The battery door of a robotic mower has a sliding latch on its outside. The latch's stem passes through a slot in the door, and rain must not follow it. This part closes the gap round the slot.

- Slot: 13.2 mm along the slide, 7.7 mm across.
- Slider: a flat plate, 26 mm along and 36 mm across. It stands 1 mm off the door on two runners, whose inner sides are 24 mm apart.
- Closed, the slider reaches 3.4 mm past the slot at one end and 9.4 mm at the other. It moves 6 mm, which swaps the two.
- A thumb must still move it, and a light spring return it.
- The door is nearly upright, outdoors, and gets hosed.
- 10,000 a year.

The seal has to fill a 1 mm gap and let a plate slide over it, so it should be soft. I use a ring of foam, 1.5 mm thick and squeezed by a third. The runners set the gap and take the thumb's push, so the foam only seals and drags little.

Its width comes from the slider's travel. At either end of the 6 mm, the plate reaches just 3.4 mm past the slot on one side. A ring 3 mm wide stays covered in both positions with 0.4 mm to spare; a 4 mm one would stick out and catch on the plate's edge. Across the slide it measures 13.7 mm, well inside the runners.

A flat ring is cut from sheet in one stroke of a steel-rule die, and glued to the door.

The part in build123d (millimetres):

```python
"""Latch seal."""

import math
from build123d import *

def sin(angle):
    return math.sin(math.radians(angle))


def tan(angle):
    return math.tan(math.radians(angle))


def oblong(x0, x1, y0, y1, r=0):
    return [(x0, y0, r), (x1, y0, r), (x1, y1, r), (x0, y1, r)]


DRAFT = 1  # degrees, on walls
LATCH_AT = 73
LATCH_TRAVEL = 6
LATCH_SEAL = (3, 1.5, 1)  # foam round the slider's slot: width, thickness, squeezed to


def inset(outline, by):
    """The outline moved inward."""
    spots = [Vector(x, y) for x, y, _ in outline]
    hand = math.copysign(1, sum(a.cross(b).Z for a, b in zip(spots, spots[1:] + spots[:1])))
    moved = []
    for k, (here, (_, _, r)) in enumerate(zip(spots, outline)):
        a, b = (here - spots[k - 1]).normalized(), (spots[(k + 1) % len(spots)] - here).normalized()
        corner = here + Vector(-a.Y - b.Y, a.X + b.X) * (hand * by / (1 + a.dot(b)))
        moved.append((corner.X, corner.Y, r and max(r - by * math.copysign(1, hand * a.cross(b).Z), 0.4)))
    return moved


def rounded(corners, closed=True):
    """A wire through corners (x, y, z, radius), each rounded by its radius."""
    spots, ends = [Vector(*c[:3]) for c in corners], []
    for k, (here, corner) in enumerate(zip(spots, corners)):
        if not corner[3]:
            ends.append((here, None, here))
            continue
        a, b = (spots[k - 1] - here).normalized(), (spots[(k + 1) % len(spots)] - here).normalized()
        half, r = a.get_angle(b) / 2, corner[3]
        ends.append((here + a * (r / tan(half)), here + (a + b).normalized() * (r / sin(half) - r), here + b * (r / tan(half))))
    edges = []
    for k, (start, middle, end) in enumerate(ends):
        if middle is not None:
            edges.append(Edge.make_three_point_arc(start, middle, end))
        if closed or k + 1 < len(ends):
            following = ends[(k + 1) % len(ends)][0]
            if (following - end).dot(spots[(k + 1) % len(ends)] - spots[k]) < 1e-4:
                raise ValueError(f"the radii at {corners[k]} and the next corner overlap")
            edges.append(Edge.make_line(end, following))
    return Wire(edges)


def level(outline, z, by=0):
    """The outline as a wire at height z (a number, or one for each corner), moved inward by so much."""
    heights = z if isinstance(z, (list, tuple)) else [z] * len(outline)
    return rounded([(x, y, h, r) for (x, y, r), h in zip(inset(outline, by), heights)])


def true_faces(loft):
    """A ruled loft's faces, the flat ones as planes."""
    for face in loft.faces():
        flat = face.geom_type == GeomType.BSPLINE and face.is_planar and all(edge.length - (edge @ 1 - edge @ 0).length < 1e-7 for edge in face.edges())
        yield Face(Wire.make_polygon([edge @ 0 for edge in face.outer_wire().order_edges()])) if flat else face


def tiers(*wires):
    return Solid(Shell(list(true_faces(Solid.make_loft(wires, ruled=True))))).fix()


def stack(outline, *levels):
    """A solid through the outline at each (z, inset)."""
    return tiers(*(level(outline, z, by) for z, by in levels))


def prism(outline, z0, z1, by=0, draft=DRAFT):
    """Stands on z0 and narrows toward z1."""
    return stack(outline, (z0, by), (z1, by + abs(z1 - z0) * tan(draft)))


def less(solid, *tools):
    return solid.cut(*tools)


def ring_of(outline, outer, inner, z0, z1, draft=DRAFT):
    """A wall between two insets of an outline, narrowing from z0 to z1."""
    past = math.copysign(1, z1 - z0)
    return less(prism(outline, z0, z1, outer, draft), prism(outline, z0 - past, z1 + past, inner, -draft))


def latch_slot():
    return oblong(LATCH_AT - LATCH_TRAVEL - 3.6, LATCH_AT + 3.6, -3.85, 3.85)


with BuildPart() as seal:
    add(ring_of(latch_slot(), -LATCH_SEAL[0], 0, 0, LATCH_SEAL[1], 0))

result = seal.part
```
